Under the turntable of a small robot arm, four of these parts carry the tilting load down to a fixed deck while the table turns through 180°.

- Datum: underside of the turntable disc.
- Disc: 3 mm thick, with a slot of 10.4 x 3.2 mm for each part, 25 or 28.7 mm from the turning axis.
- Deck: smooth and flat, 6.2 mm below the datum.
- Each sheet varies by up to 0.1 mm either way. Disc and deck are both such sheets, so the gap between them varies by up to 0.2 mm; the part must never jam the turntable.
- Load: up to 10 N downward, sliding.
- Fitted by hand from below, without tools or glue. It must stay in the disc when the turntable is lifted off, and pull out for replacement.
- 8,000 a year.

A flat part can both slide and snap in, so it is laser-cut from 3 mm acrylic, which suits the 3.2 mm slot.

The head is a near half-round, 13 mm wide and 5.9 mm high. That leaves 0.3 mm of play in the 6.2 mm gap, more than the sheets' variation, and the curve has no corner to catch on the deck.

Two legs, 1.3 mm wide and 6.5 mm long, end in round nubs, 10.8 mm across the pair. In a 10.4 mm slot each leg bends 0.2 mm, which strains its root by about 1.5 x 1.3 x 0.2/5.7² = 1.2 %. Acrylic is brittle, so the outer roots have 0.4 mm radius reliefs and the inner roots 0.5 mm fillets.

The reliefs leave 0.6 mm of shoulder a side under the disc. At 10 N that is 10/(2 x 0.6 x 3) = 2.8 MPa.

CAD program (build123d, mm):

```python
"""Skid. Its legs snap through a slot of the disc and hang by their nubs; its round head rides on the deck."""

from build123d import *

T = 3
LOWER_Z, DECK_GAP = 14.5, 40
LOWER_TOP = LOWER_Z + T
UPPER_Z = LOWER_TOP + DECK_GAP
UPPER_TOP = UPPER_Z + T
MG_SEAT = 12.2
DISC_Z = UPPER_Z + MG_SEAT - T
SKID_PLAY = 0.3  # 0.1 to 0.5 with the sheets' limit; the disc comes down on a skid as the arm tilts it
SKID_W, SKID_H, SKID_LEGS = 13, DISC_Z - UPPER_TOP - SKID_PLAY, 10.2
SKID_LEG_W, SKID_LEG_H, SKID_NUB_R, SKID_BARB = 1.3, 6.5, 0.8, 0.3
SKID_RELIEF = 0.4  # radius at each leg's outer root, which the snap stretches
FROM_BELOW = (Align.CENTER, Align.MIN)

with BuildPart() as skid:
    with BuildSketch():
        with BuildLine():
            ThreePointArc((-SKID_W / 2, 0), (0, -SKID_H), (SKID_W / 2, 0))
            Line((SKID_W / 2, 0), (-SKID_W / 2, 0))
        make_face()
        with GridLocations(SKID_LEGS - SKID_LEG_W, 0, 2, 1):
            Rectangle(SKID_LEG_W, SKID_LEG_H - SKID_NUB_R, align=FROM_BELOW)
        with Locations((0, SKID_LEG_H - SKID_NUB_R)), GridLocations(SKID_LEGS + 2 * (SKID_BARB - SKID_NUB_R), 0, 2, 1):
            Circle(SKID_NUB_R)
        fillet(vertices().group_by(Axis.Y)[0].sort_by(Axis.X)[2:4], 0.5)
        with GridLocations(SKID_LEGS + 2 * SKID_RELIEF, 0, 2, 1):
            Circle(SKID_RELIEF, mode=Mode.SUBTRACT)
    extrude(amount=T)

result = skid.part
```
